- Covers a paste extruder's gears, holds the outer bearing of its feed screw, and carries the drive's circuit board.
- Datum: the screw's axis on the front face of a flat plate, y up, z outward. The plate is 64 mm wide and runs from y = -75 to 33, with 4 mm corners.
- M3 screws come through the plate at (±27.5, -70.5) and (±18, 28.5), standing out 5 mm.
- Four more M3 screws have their heads on the plate's front face, at (±27, 4.5) and (±27, 15.5). The heads are 5.7 mm across and 1.65 mm high.
- Wheel: 56 mm across its tips, on the axis, up to z = 15. Pinion: 32 mm across, at (0, -42), up to z = 15.5.
- Bearing: 13 x 5 mm, on a 6 mm journal that ends at z = 33. It takes about 19 N sideways.
- Board: 54 x 56 x 1.6 mm, from y = -72.5 to -16.5, M2 holes at (±12.5, -50) and (±12.5, -62.5), parts 5 mm tall on one face. Its sockets look down, with their middles from x = -17.5 to 18.5 and their mouths at y = -74.
- Cement splashes from outside.
- Volume: two a year.

A deep box with a bearing seat, bosses and a socket opening is a natural powder print, and PA12 stands up to splashes and 19 N of bearing load.

The box follows the plate's outline, is 34 mm deep and has 2 mm walls. That leaves 2 mm beside the wheel. The screw heads at x = ±27 would get only 0.15 mm, less than a powder print's scatter, and the housing might not seat. Both side walls therefore have a recess inside, 0.5 mm deep, from y = 0 to 20 and z = 0 to 2.5, which gives the heads 0.65 mm and leaves 1.5 mm of wall. The board hangs from the front wall on four short bosses with its parts facing inward, nearly 7 mm clear of the pinion. A window of 47 x 7.5 mm in the underside meets its sockets, so leads plug in from outside and never pass the gears.

A printed bore can't be trusted to line up with a bearing seat in another part. The seat is therefore 13.4 mm, and the bearing is bonded in it while it sits on the journal. A raised disc, 46 mm across and 1.5 mm high, thickens the wall behind the bearing from 1 to 2.5 mm. The 9.5 mm eye in that wall keeps it clear of the turning journal. Open right through, the eye would let cement splash into the bearing, so it ends at z = 34.5, 1.5 mm beyond the journal, and 1 mm of wall closes it. Four threaded inserts in 10 mm bosses take the plate's screws.

The part in CadQuery (millimetres):

```python
"""Gear housing."""

import cadquery as cq

M2_CLEAR = 2.4
M3_INSERT, M3_INSERT_L = 4, 5
SLIP = 0.4
LEAD_IN = 0.5
BOARD_T = 1.6
JACK_H = 5
HOUSING, HOUSING_DROP, HOUSING_CORNER, HOUSING_WALL = (64, 108, 34), 21, 4, 2
HOUSING_DISC_D, HOUSING_DISC_H, HOUSING_EYE, HOUSING_HUB_D, HOUSING_HUB_Z = 46, 1.5, 9.5, 19, 27
HOUSING_SCREW_X, HOUSING_SCREW_PITCH, HOUSING_BOSS_D, HOUSING_BOSS_H = (27.5, 18), 99, 7.5, 10  # x of the lower and the upper screws
HOUSING_EYE_FLOOR = 1  # closes the eye, and keeps cement out of the bearing
HEAD_RECESS, HEAD_RECESS_Y, HEAD_RECESS_H = 0.5, (0, 20), 2.5  # in both side walls, beside the screw heads on the plate
DRIVER_Z = 29
JACK_WINDOW = (47, 7.5)  # the sockets look out through the housing's underside, so that no lead lies by the gears
DRIVER_SCREWS, DRIVER_SCREW_DROP, DRIVER_BOSS_D, DRIVER_HEAD = (25, 12.5), 56.25, 6.5, (4.2, 2)
BEARING_D = 13
BEARING_W = 5
BASE = (True, True, False)


def corners(width, height, x=0, y=0):
    """The four places of a rectangular pattern about x, y."""
    return [(x + i * width / 2, y + j * height / 2) for i in (-1, 1) for j in (-1, 1)]


def barrel(d, start, end, places=((0, 0),)):
    """A round boss or bore from start to end, at each of the places."""
    return cq.Workplane("XY", origin=(0, 0, start)).pushPoints(places).circle(d / 2).extrude(end - start)


def block(x, y, z):
    """A pad or pocket between two values each of x, y and z."""
    return cq.Workplane("XY", origin=(x[0], y[0], z[0])).box(x[1] - x[0], y[1] - y[0], z[1] - z[0], centered=False)


def span(size, middle=0):
    return middle - size / 2, middle + size / 2


def lead_in(d, z):
    """The chamfer at the mouth of a bore that runs up from z."""
    return cq.Workplane(obj=cq.Solid.makeCone(d / 2 + LEAD_IN, d / 2, LEAD_IN, pnt=cq.Vector(0, 0, z)))


HOUSING_HOLES = [(side * x, y) for side in (-1, 1) for x, y in zip(HOUSING_SCREW_X, span(HOUSING_SCREW_PITCH, -HOUSING_DROP))]
DRIVER_HOLES = corners(*DRIVER_SCREWS, y=-DRIVER_SCREW_DROP)

width, height, depth = HOUSING
ceiling = depth - HOUSING_WALL

cavity = (
    cq.Workplane("XY", origin=(0, -HOUSING_DROP, 0))
    .box(width - 2 * HOUSING_WALL, height - 2 * HOUSING_WALL, ceiling, centered=BASE)
    .edges("|Z")
    .fillet(HOUSING_CORNER - HOUSING_WALL)
)
disc = cq.Workplane(
    obj=cq.Solid.makeCone(HOUSING_DISC_D / 2, HOUSING_DISC_D / 2 - LEAD_IN, HOUSING_DISC_H, pnt=cq.Vector(0, 0, depth))
)

housing = (
    cq.Workplane("XY", origin=(0, -HOUSING_DROP, 0))
    .box(width, height, depth, centered=BASE)
    .edges("|Z")
    .fillet(HOUSING_CORNER)
    .faces(">Z")
    .edges()
    .fillet(HOUSING_WALL)
    .cut(cavity)
    .cut(block(span(width - 2 * HOUSING_WALL + 2 * HEAD_RECESS), HEAD_RECESS_Y, (0, HEAD_RECESS_H)))
    .union(disc)
    .union(barrel(HOUSING_HUB_D, HOUSING_HUB_Z, ceiling))
    .cut(barrel(BEARING_D + SLIP, HOUSING_HUB_Z, HOUSING_HUB_Z + BEARING_W + 1))  # the bearing is bonded in line, on the journal
    .cut(lead_in(BEARING_D + SLIP, HOUSING_HUB_Z))
    .cut(barrel(HOUSING_EYE, HOUSING_HUB_Z, depth + HOUSING_DISC_H - HOUSING_EYE_FLOOR))
    .union(barrel(HOUSING_BOSS_D, 0, HOUSING_BOSS_H, HOUSING_HOLES))
    .cut(barrel(M3_INSERT, 0, M3_INSERT_L + 2, HOUSING_HOLES))
    .union(barrel(DRIVER_BOSS_D, DRIVER_Z, ceiling, DRIVER_HOLES))
    .cut(barrel(M2_CLEAR, DRIVER_Z, depth, DRIVER_HOLES))
    .cut(barrel(DRIVER_HEAD[0], depth - DRIVER_HEAD[1], depth, DRIVER_HOLES))
    .cut(
        block(
            span(JACK_WINDOW[0]),
            span(2 * HOUSING_WALL, -HOUSING_DROP - height / 2),
            span(JACK_WINDOW[1], DRIVER_Z - BOARD_T - JACK_H / 2),
        )
    )
)

result = housing
```
